Two small cams in a switch box report the end positions of a valve. Each sits on a hub that turns with the shaft and lets the fitter reset the cam by hand: he lifts it along the shaft, turns it and lets it snap back.

The shaft is 11.9 mm across with two flats 10 mm apart. Two stops on it, 25.5 mm apart, hold the pair of hubs, one facing up and the other down. Between them are two cams, each 9.5 mm tall, which need 3.5 mm of free lift. A spring between the cams presses each on to its hub with about 8 N (1 N/mm over 8.5 mm).

Each cam has a socket 2.5 mm deep with 88 V-shaped grooves, between radii of 11.1 and 11.8 mm. The same hub must serve both places, with the cams a quarter turn apart. Each valve takes two, so 6,000 a year.

The space between the stops fixes the flange. From 25.5 mm, two cams and the lift take 2 × 9.5 + 3.5 = 22.5 mm, which leaves 1.5 mm for each hub's flange.

On the flange stands a ring of 88 splines, 0.1 mm smaller in radius than the cam's grooves. They set the cam in steps of 360 / 88 = 4.1°. Since 88 divides by four, a quarter turn is exactly 22 steps, and one moulding serves both cams. The splines are 2.4 mm high, so a cam lifted by 3.5 mm clears them by 1.1 mm.

Splines this fine, 0.7 mm deep, are cheapest moulded. Acetal slides well when the cam is lifted and dropped back. An annular groove separates the splined ring from the bore. Without it the section would be about 5 mm thick on a 1.5 mm flange, and it would sink and pull the splines out of shape.

The bore has two flats and 0.6° of draft, and is still 0.07 mm wider than the shaft's flats at its tight end.

The part in CadQuery (millimetres):

```python
"""Cam hub."""

from math import cos, radians, sin, tan
import cadquery as cq

SHAFT_D = 12
SHAFT_AF = 10
TRIP_R = 14
HUB_FLANGE, SPLINES, SPLINE_R, SPLINE_H = 1.5, 88, 11, 2.4


def polar(r, angle):
    return r * cos(radians(angle)), r * sin(radians(angle))


def turned(points):
    """Revolves (radius, height) points about the z axis."""
    return cq.Workplane("XZ").polyline(points).close().revolve(360, (0, 0), (0, 1))


def flatted(d, across_x, end, taper=0):
    """A round with two flats, along z from the origin; it narrows towards the end."""
    r, flat = d / 2, across_x / 2
    inset = end * tan(radians(taper))
    body = turned([(0, 0), (r, 0), (r - inset, end), (0, end)])
    flats = (
        cq.Workplane("XZ")
        .polyline([(-flat, 0), (flat, 0), (flat - inset, end), (-flat + inset, end)])
        .close()
        .extrude(d, both=True)
    )
    return body.intersect(flats)


top = HUB_FLANGE + SPLINE_H
star = [polar(SPLINE_R + 0.7 * (k % 2), 180 * k / SPLINES) for k in range(2 * SPLINES)]
splines = cq.Workplane("XY", origin=(0, 0, HUB_FLANGE)).polyline(star).close().extrude(SPLINE_H)

hub = (
    cq.Workplane("XY")
    .circle(TRIP_R - 0.5)
    .extrude(HUB_FLANGE)
    .union(splines)
    .cut(turned([(7.9, HUB_FLANGE), (9.5, HUB_FLANGE), (9.6, top), (7.8, top)]))
    .cut(flatted(SHAFT_D + 0.1, SHAFT_AF + 0.15, top, 0.6))
)

result = hub
```
